- Carries a servo motor's rotor and drives the machine. Stations are in mm behind the flange face.
- Machine hub: 38 k6, from -80 to a shoulder at 0; M12 centre hole.
- Lip seal for 45: 1.5 to 8.5.
- Front bearing, bore 45: 14 to 39.
- Balance ring, bore 52: 65 to 75. Sheet core and second ring, bore 50: 75 to 265. All are shrunk on.
- Brake hub, bore 40: 307 to 345, with key 12 x 8 x 32.
- Spacer and rear bearing, bore 35: 345 to 373; then lock nut M35 x 1.5, 8 long.
- Encoder: 1:10 taper socket, mouth 9.25, at 384; M5 screw.
- 160 N m peak, 2,000 N across at -40, 4,600 rpm; the brake holds 120 N m.
- Coolant at the front end; 4,000 a year.

Everything that slides onto the shaft, except the front bearing, seal and machine hub, comes from behind, so the diameters fall rearward from a 56 mm collar: 52, 50, 46, 40, 35. No part has to pass a seat larger than its own.

- C45 bar is turned and the seats are ground between centres. At the 38 mm shoulder, 80 N m of bending and 160 N m of torsion each give about 15 MPa. Stiffness and seat sizes decide the shaft, not strength.
- The collar stops the front bearing at 39 and the front ring at 65.
- The seal track is 44.95, so the bearing passes over it to its 45.01 seat. The track is ground to Ra 0.4 for the lip. At 4,600 rpm it runs at 10.8 m/s, where a lip needs about 55 HRC; C45 as turned is far softer, and would wear a groove that lets coolant in. So the track is induction hardened before it is ground, to at least 55 HRC, and the hard layer is still at least 0.3 mm deep after grinding.
- The core seats are 0.06 oversize and carry the torque without a key.
- The 40 mm seat ends 1 mm inside the brake hub, so the nut clamps the hub and not the shaft's own step.
- A relief 32.7 across ends the M35 thread.
- A 60° centre at each end serves grinding.

CAD program (CadQuery, mm):

```python
"""Shaft."""

import math
import cadquery as cq

LEAD_IN = 0.5
THREAD = {2.5: (0.45, 2.05, 2.9), 3: (0.5, 2.5, 3.4), 4: (0.7, 3.3, 4.5), 5: (0.8, 4.2, 5.5), 6: (1, 5, 6.6), 8: (1.25, 6.8, 9), 12: (1.75, 10.2, 13.5)}
STACK_AT = 75
STACK_L = 180
CORE_BORE = 50
CORE_SHRINK = 0.06  # it carries the torque: no key, so the core is balanced in itself
BALANCE_T = 10
FRONT_RING_BORE = 52  # it passes the core's seat with play
BRAKE_KEY = (12, 8, 32, 5, 3.3)  # DIN 6885: width, height, length, depth in shaft and hub
KEY_GRIP = 0.04  # P9
FRONT_BEARING = (45, 100, 25)  # 6309
FRONT_BEARING_AT = 14
REAR_BEARING = (35, 72, 17)  # 6207
BEARING_GRIP = 0.01  # k5 on the shaft
SEAL_TRACK = 44.95  # h11, induction hardened to at least 55 HRC for the lip; the front bearing passes over it, and its face is the shoulder for the hub
LOCK_NUT = (35, 1.5, 52, 8)  # KM 7 size, self-locking: a socket turns it along the axis
BRAKE_AT = 351  # its mounting face
BRAKE_FLANGE = 6
BRAKE_BORE = 40
BRAKE_HUB = (58, 38)
HUB_END = BRAKE_AT - BRAKE_FLANGE
HUB_AT = HUB_END - BRAKE_HUB[1]
SHAFT_D = 38.01  # middle of k6
SHAFT_OUT = 80
SHAFT_CHAMFER = 1
SHAFT_COLLAR_D = 56
SHAFT_NECK_D = 46
SHAFT_END = 384
CENTRE_TAP_DEPTH = 28
CENTRES = (16, 10.5)  # 60 degree centres at the drive end and the rear
THREAD_RELIEF = (32.7, 371, 374)  # diameter, from, to
TAPER = (9.25, 10, 10)  # encoder seat: mouth, length, 1 in; bored to a plug gauge, which stands within 0.1 along the axis
TAPER_DRILL = (8, 11)
ENCODER_TAP_DEPTH = 24


def tan(degrees):
    return math.tan(math.radians(degrees))


def turned(*points):
    """A solid with its half section through (radius, z) points, revolved about z."""
    return cq.Workplane("XZ").polyline(points).close().revolve(360, (0, 0, 0), (0, 1, 0))


def drilled(d, depth):
    """A blind hole with its drill point, from z = 0 downward."""
    return turned((0, 0), (0, -depth - d / 2 * tan(20)), (d / 2, -depth), (d / 2, 0))


def drill_depth(size, depth):
    return depth + 2.5 * THREAD[size][0]


def tapped(size, depth):
    """A blind tapped hole, from z = 0 downward: the thread, and the tap drill beyond it."""
    thread = cq.Workplane("XY").circle(size / 2).extrude(-depth)
    return thread.union(drilled(THREAD[size][1], drill_depth(size, depth)))


def centre(d):
    """A 60 degree centre, from z = 0 downward."""
    return turned((0, 0), (0, -d / 2 / tan(30)), (d / 2, 0))


CORE_FROM, CORE_TO = STACK_AT - BALANCE_T, STACK_AT + STACK_L + BALANCE_T
BRAKE_KEY_AT = (HUB_AT + HUB_END) / 2
SHAFT_STEPS = [(SHAFT_D, 0), (SEAL_TRACK, FRONT_BEARING_AT - 2), (FRONT_BEARING[0] + BEARING_GRIP, FRONT_BEARING_AT + FRONT_BEARING[2]), (SHAFT_COLLAR_D, CORE_FROM),
               (FRONT_RING_BORE + CORE_SHRINK, STACK_AT - LEAD_IN), (CORE_BORE + CORE_SHRINK, CORE_TO + 2), (SHAFT_NECK_D, HUB_AT), (BRAKE_BORE, HUB_END - 1),
               (REAR_BEARING[0] + BEARING_GRIP, THREAD_RELIEF[1]), (THREAD_RELIEF[0], THREAD_RELIEF[2]), (LOCK_NUT[0], SHAFT_END)]


def shaft_profile():
    """(radius, z) along the outside; the larger step has a chamfer at every shoulder, except at the thread relief."""
    points = [(SHAFT_D / 2 - SHAFT_CHAMFER, -SHAFT_OUT), (SHAFT_D / 2, SHAFT_CHAMFER - SHAFT_OUT)]
    for (d, z), (following, _) in zip(SHAFT_STEPS, SHAFT_STEPS[1:]):
        a, b = d / 2, following / 2
        if z in THREAD_RELIEF:
            points += [(a, z), (b, z)]
        elif abs(b - a) < LEAD_IN:
            points += [(a, z), (b, z + LEAD_IN)]
        else:
            points += [(a, z), (b - LEAD_IN, z), (b, z + LEAD_IN)] if b > a else [(a, z - LEAD_IN), (a - LEAD_IN, z), (b, z)]
    return points + [(LOCK_NUT[0] / 2, SHAFT_END - SHAFT_CHAMFER), (LOCK_NUT[0] / 2 - SHAFT_CHAMFER, SHAFT_END)]


shaft = turned((0, -SHAFT_OUT), *shaft_profile(), (0, SHAFT_END))

for tool in (tapped(12, CENTRE_TAP_DEPTH), centre(CENTRES[0])):
    shaft = shaft.cut(tool.rotate((0, 0, 0), (1, 0, 0), 180).translate((0, 0, -SHAFT_OUT)))

mouth, length, ratio = TAPER
encoder_seat = turned((0, 0), (0, -length), ((mouth - length / ratio) / 2, -length), (mouth / 2, 0))
for tool in (tapped(5, ENCODER_TAP_DEPTH), drilled(*TAPER_DRILL), encoder_seat, centre(CENTRES[1])):
    shaft = shaft.cut(tool.translate((0, 0, SHAFT_END)))

width, height, key_length, depth, _ = BRAKE_KEY
keyway = (
    cq.Workplane(cq.Plane(origin=(0, BRAKE_BORE / 2 - depth, BRAKE_KEY_AT), xDir=(0, 0, 1), normal=(0, 1, 0)))
    .slot2D(key_length, width - KEY_GRIP)
    .extrude(height)
)
result = shaft.cut(keyway)
```
